Where a toy robot's claw meets its forearm, a coloured collar dresses the joint and gives small fingers something to turn.

It goes over the claw's round neck, Ø16.6, and stays on it for good. The neck is hollow and open on one side: the opening is 10 mm wide and runs 2.5 mm along the neck from the claw's body, under the collar. Along the neck there are 4.5 mm between the end of the forearm, which is Ø17.6, and the body of the claw. The claw turns and the forearm doesn't, so the collar mustn't rub on the forearm. It should stand out from the forearm all round.

A child may pull the claw out by it, with up to 30 N. It must have no sharp edge, and either way round must do at assembly. 120,000 are needed a year.

A plain ring does all of this. It is 4.4 mm long, which leaves 0.1 mm to the forearm, and 22.4 mm across, so it stands 2.4 mm proud of it. The outside is a half-round: it is comfortable to pinch, has no edges, and looks the same from both ends.

The bore is 16.66 mm, a close fit for cement on the claw's neck, with 0.3 mm chamfers at both ends to start it. The bond is π × 16.6 × 3.8 = 198 mm², less about 23 mm² at the neck's opening. A pull of 30 N over the 175 mm² left is only 0.17 MPa, so no snap or key is needed.

ABS cements well and takes the colour in the material, so nothing can chip off. It is injection moulded, and the mould parts at the ring's widest line, where the round falls away to both sides and needs no added draft.

CAD program (CadQuery, mm):

```python
"""Wrist ring."""

import cadquery as cq

GLUE_GAP = 0.06
RING_D, RING_H = 22.4, 4.4
CLAW_NECK_D = 16.6


def make_wrist_ring():
    bore, outer = (CLAW_NECK_D + GLUE_GAP) / 2, RING_D / 2
    return (
        cq.Workplane("XZ")
        .moveTo(outer - RING_H / 2, RING_H / 2)
        .threePointArc((outer, 0), (outer - RING_H / 2, -RING_H / 2))
        .lineTo(bore + 0.3, -RING_H / 2)
        .lineTo(bore, 0.3 - RING_H / 2)
        .lineTo(bore, RING_H / 2 - 0.3)
        .lineTo(bore + 0.3, RING_H / 2)
        .close()
        .revolve(360, (0, 0, 0), (0, 1, 0))
    )


result = make_wrist_ring()
```
